Tank, battery and electrics of a spraying robot all stand on one floor. It slides into the welded hull from the rear.

Lengths (x) are from the drive axis, positive rearward; widths (y) from the centreline.
- The frame runs from x −853.5 to 871.5, with 1,117 mm between the posts that stand on its lower rails.
- Six cross members at x −833.5, −630, 100, 215, 585 and 851.5 carry the floor, with 4.8 mm screws at y ±500. Two more members, 40 mm wide at x ±370, support it without screws.
- The tank's gutter, 122 x 800 mm at x 478, hangs through.
- A 16 mm hose passes at x 810 in a grommet for a 25 mm hole.
- Dry-bay drain valves fit 16 mm holes at x −780 and 50; wet-bay spills leave at x 150 and 800; all at y ±490.
- M6 hold-downs: tank straps at x 165 and 675, y ±280; battery straps at x −792 and −468, y ±130; 50 more under the other equipment's feet.
- Fertiliser may lie on it. Quantity: 20 a year.

A single flat sheet does this. I cut it from 2 mm 5052 aluminium, which resists the splash bare and weighs about 10 kg, where 1.5 mm steel would weigh about 21 kg. It measures 1,724 x 1,115 mm, so it slides between the posts with 1 mm a side, and sealant closes the edge.

Laser cutting makes every opening in one setting, so the many fixing points cost little. The 58 equipment holes are 8.7 mm for M6 clinch nuts, so that nobody has to hold a nut from under the hull. Twelve 5.5 mm holes take the screws into the members.

The gutter's opening has 10 mm of room all round, 142 x 820 mm. It ends 16 mm short of the member at x 585, so the tank's weight still goes into the members beside it. The wet bay's four drains are plain 25 mm holes.

The model, in FreeCAD:

```python
"""Floor."""

import FreeCAD as App
import Part
from FreeCAD import Vector

SIDES = (-1, 1)
X, Y, Z = Vector(1, 0, 0), Vector(0, 1, 0), Vector(0, 0, 1)
CLEAR = {3: 3.4, 4: 4.5, 5: 5.5, 6: 6.6, 8: 9, 12: 13.5, 16: 16.5, 20: 22}  # ISO 273 clearance holes, but a closer one for 16
CLINCH_HOLE = {3: 4.2, 4: 5.4, 6: 8.7}
HULL_W = 1200
STEEL_T, ALU_T = 1.5, 2  # sheet thicknesses: steel, aluminium
TUBE = 40
FRAME_FRONT, FRAME_L = -853.5, 1725
FRAME_REAR, FRAME_X, FRAME_Y = FRAME_FRONT + FRAME_L, FRAME_FRONT + FRAME_L / 2, HULL_W / 2 - STEEL_T
RAIL_IN = FRAME_Y - TUBE
END_XS = (FRAME_FRONT + TUBE / 2, FRAME_REAR - TUBE / 2)
DRIVE_POST_X, BATTERY_X, CRADLE_XS = 100, -630, (215, 585)
LOWER_XS = (END_XS[0], BATTERY_X, DRIVE_POST_X, *CRADLE_XS, END_XS[1])
FLOOR_SCREW_Y = 500
FLOOR_W = 2 * RAIL_IN - 2
SPILL_HOLE, SPILL_SPOTS = 25, [(x, side * 490) for x in (150, 800) for side in SIDES]  # a drain in each corner of the wet bay
WEEP_HOLE = 16
WEEP_SPOTS = [(x, side * 490) for x in (-780, 50) for side in SIDES]
TANK = (470, 900, 420)
TANK_X = 420
STRAP_Y = 280
STRAP_SCREWS = 510
CHOCK_SCREWS = (21, 80)
CHOCK_Y = 190
END_CHOCK_X = 480
SUMP_X = 478
SUMP_R = 11
SUMP_PLAY = 10
GUTTER = (122, 800)
LINE_X = 705
PUMP_Y = -94
HOSE_L = 80
PUMP_W = 90
REGULATOR_Y = PUMP_Y + PUMP_W / 2 + HOSE_L
PUMP_FEET, REGULATOR_FEET = [(x, y) for x in (50, 110) for y in (-47, 47)], [(-32, 40), (32, 40)]
FEED_X = 810
FEED_GROMMET = 25
BATTERY = (280, 520, 230)
CLAMP_Y = 130
CLAMP_SCREWS = 324
UNITS = {  # where each copy stands, its base, the holes in it, its height, and its terminals
    "Motor drive": ([(-225, -445), (-225, 445)], (190, 120), [(x, y) for x in (-85, 85) for y in (-48, 48)], 54,
                    {"plus": (-55, -35), "minus": (-55, 35), "motor": (55, 0), "encoder": (18, -40), "brake": (18, 40), "can": (-18, 0),
                     "sto in": (-18, -40), "sto out": (-18, 40)}),
    "Main fuse": ([(-420, -350)], (40, 130), [(0, -55), (0, 55)], 30, {"in": (0, 28), "out": (0, -28)}),
    "Branch fuse": ([(-225, -280)], (44, 110), [(0, -45), (0, 45)], 30, {"in 1": (-10, -14), "in 2": (10, -14), "out 1": (-10, 18), "out 2": (10, 18)}),
    "Brake fuse": ([(-420, 212)], (30, 110), [(0, -45), (0, 45)], 30, {"in": (0, 18), "out": (0, -18)}),
    "Contactor": ([(-290, -280)], (60, 100), [(0, -40), (0, 40)], 70, {"in": (-15, -8), "out": (15, -8), "tap": (-12, 14), "coil": (12, 14)}),
    "Bus bar": ([(-170, -280), (-420, 350)], (36, 160), [(0, -70), (0, 70)], 22, {k: (0, 24 * (k - 2)) for k in range(5)}),
    "Converter": ([(-290, 280), (-180, 280)], (80, 140), [(0, -60), (0, 60)], 42, {"plus": (-20, -30), "minus": (-20, 30), "out": (20, 0), "out 2": (0, 0)}),
}
BOX_X = -255
BOX_FEET = [(x, y) for x in (-80, 80) for y in (-150, 150)]


def disc(diameter, low, high, spots):
    """Round bosses or holes square to a plane."""
    return [Part.makeCylinder(diameter / 2, high - low, Vector(x, y, low)) for x, y in spots]


def block(length, width, low, high, spots, radius):
    """Rectangular pads or windows square to a plane."""
    blocks = []
    for x, y in spots:
        box = Part.makeBox(length, width, high - low, Vector(x - length / 2, y - width / 2, low))
        uprights = [e for e in box.Edges if e.BoundBox.ZLength > (high - low) / 2]
        blocks.append(box.makeFillet(radius, uprights))
    return blocks


FLOOR_SCREWS = [(x, side * FLOOR_SCREW_Y) for x in LOWER_XS for side in SIDES]
UNIT_SCREWS = [(x + u, y + v) for spots, _, holes, _, _ in UNITS.values() for x, y in spots for u, v in holes]
UNIT_SCREWS += [(LINE_X + x, REGULATOR_Y + y) for x, y in REGULATOR_FEET]
CLAMP_SPOTS = [(end * CLAMP_SCREWS / 2, side * CLAMP_Y) for end in (-1, 1) for side in SIDES]
STRAP_SPOTS = [(TANK_X + end * STRAP_SCREWS / 2, side * STRAP_Y) for end in (-1, 1) for side in SIDES]
PUMP_SPOTS = [(LINE_X + x, PUMP_Y + y) for x, y in PUMP_FEET]
CHOCK_HOLES = [(CHOCK_SCREWS[0], side * CHOCK_SCREWS[1] / 2) for side in SIDES]
# each chock's place and the way it points
CHOCKS = [(Vector(TANK_X + end * TANK[0] / 2, side * CHOCK_Y, 0), X * end) for end in (-1, 1) for side in SIDES]
CHOCKS += [(Vector(END_CHOCK_X, side * TANK[1] / 2, 0), Y * side) for side in SIDES]
CHOCKS += [(Vector(BATTERY_X + end * BATTERY[0] / 2, 0, 0), X * end) for end in (-1, 1)]
CHOCK_POINTS = [place + along * u + Z.cross(along) * v for place, along in CHOCKS for u, v in CHOCK_HOLES]
CHOCK_SPOTS = [(p.x, p.y) for p in CHOCK_POINTS]
FLOOR_NUTS = UNIT_SCREWS + STRAP_SPOTS + CHOCK_SPOTS + PUMP_SPOTS + [(BATTERY_X + x, y) for x, y in CLAMP_SPOTS] + [(BOX_X + x, y) for x, y in BOX_FEET]

floor = block(FRAME_L - 1, FLOOR_W, 0, ALU_T, [(FRAME_X, 0)], radius=3)[0]
cuts = disc(CLEAR[5], 0, ALU_T, FLOOR_SCREWS)
cuts += disc(CLINCH_HOLE[6], 0, ALU_T, FLOOR_NUTS)
cuts += disc(FEED_GROMMET, 0, ALU_T, [(FEED_X, 0)])
cuts += block(*(size + 2 * SUMP_PLAY for size in GUTTER), 0, ALU_T, [(SUMP_X, 0)], SUMP_R + SUMP_PLAY)
cuts += disc(SPILL_HOLE, 0, ALU_T, SPILL_SPOTS)
cuts += disc(WEEP_HOLE, 0, ALU_T, WEEP_SPOTS)

result = floor.cut(cuts)
Part.show(result)
```
